A push rod moves 25 mm either way from mid-stroke and must work three slotted optical switches beside it. This part does that, without contact. Yearly need: 12.

Datum: on the rod's flat top, on its centreline, midway between two M4 rod screws; x points outward.
- Those screws stand at x = ±9, 18 mm off the centreline, and may hold the part.
- On that side the rod's top runs from a slot, 12 mm off the centreline, to the rod's edge at 24 mm.
- The switch slots are 5 mm wide and centred 36 mm off the centreline. They open 29.4 mm below the rod's top and end 37.4 mm below it.
- At mid-stroke the beams stand at x = −41, +15 and +41.
- The outer two must trip at 26 mm of travel.
- The middle one must be dark from mid-stroke outward, up to the buffer at 28 mm.
- An actuator wall reaches 28 mm off the centreline.

The outer beams stand 41 mm away and must trip at 26 mm, so the flag reaches 15 mm each way: 30 mm wide. Its front edge then meets the home beam just at mid-stroke. At the buffer its rear edge is at 28 − 15 = 13 mm, still 2 mm short of uncovering that beam.

A strip of 2 mm 5052-H32, laser-cut and bent once, is enough for a part that carries nothing. It lies on the rod under the two screws, through 4.5 mm holes, so it needs no threads of its own.

The leg hangs 36 mm below the rod's top. It dips 6.6 mm into the slots and stays 1.4 mm off their floor. In the 5 mm slot it has 1.5 mm free on each side, and it passes the actuator's wall at 7 mm.

CAD program (FreeCAD, mm):

```python
"""Flag. Lies on the rod under two of its screws; the bent leg runs through the switches' slots."""

import math

import FreeCAD as App
import Part
from FreeCAD import Vector

CLEARANCE = {3: 3.4, 4: 4.5, 5: 5.5, 6: 6.6, 8: 9}
STROKE = 50  # of each drive
LIMIT_MARGIN, OVERTRAVEL = 1, 2  # from the stroke's end to its limit switch, and from there to the buffer
BODY_W = 56
AXIS_H = 31
SADDLE_TOP = 16
SENSOR_RAIL_W = 16
FLAG_T, FLAG_BEND, FLAG_TIP = 2, 2, 23  # the last is its tip's height above the actuator's seat, which lies 59 below the rod's top
FLAG_W = STROKE / 2 + LIMIT_MARGIN + OVERTRAVEL + 2  # covers the home switch from mid-stroke to past the outer buffer
SENSOR_Y = (BODY_W + SENSOR_RAIL_W) / 2
ROD_T = 12
ROD_SLOT = 24
ROD_BOLT_X, ROD_BOLT_Y = (-10, -28, -56, -74), 18
ROD_Z = AXIS_H + SADDLE_TOP
FLAG_DROP = ROD_Z + ROD_T - FLAG_TIP
FLAG_BOLT_X = ROD_BOLT_X[2:]
FLAG_X = sum(FLAG_BOLT_X) / 2
FLAG_HOLES = [(x - FLAG_X, ROD_BOLT_Y, 0) for x in FLAG_BOLT_X]

out, inner = SENSOR_Y + FLAG_T / 2, ROD_SLOT / 2
bend_y, bend_z = out - FLAG_T - FLAG_BEND, -FLAG_BEND  # the bend's axis


def point(y, z):
    """A point of the profile, on the flag's low x end."""
    return Vector(-FLAG_W / 2, y, z)


def bend(r):
    """A quarter arc about the bend's axis, from the flat down to the leg."""
    m = r * math.sqrt(0.5)
    return Part.Arc(point(bend_y, bend_z + r), point(bend_y + m, bend_z + m), point(bend_y + r, bend_z))


profile = Part.Wire([
    Part.LineSegment(point(inner, 0), point(bend_y, 0)).toShape(),
    bend(FLAG_BEND).toShape(),
    Part.LineSegment(point(out - FLAG_T, bend_z), point(out - FLAG_T, -FLAG_DROP)).toShape(),
    Part.LineSegment(point(out - FLAG_T, -FLAG_DROP), point(out, -FLAG_DROP)).toShape(),
    Part.LineSegment(point(out, -FLAG_DROP), point(out, bend_z)).toShape(),
    bend(FLAG_BEND + FLAG_T).toShape(),
    Part.LineSegment(point(bend_y, FLAG_T), point(inner, FLAG_T)).toShape(),
    Part.LineSegment(point(inner, FLAG_T), point(inner, 0)).toShape(),
])
flag = Part.Face(profile).extrude(Vector(FLAG_W, 0, 0))
for p in FLAG_HOLES:
    flag = flag.cut(Part.makeCylinder(CLEARANCE[4] / 2, FLAG_T, Vector(*p)))

result = flag
Part.show(result)
```
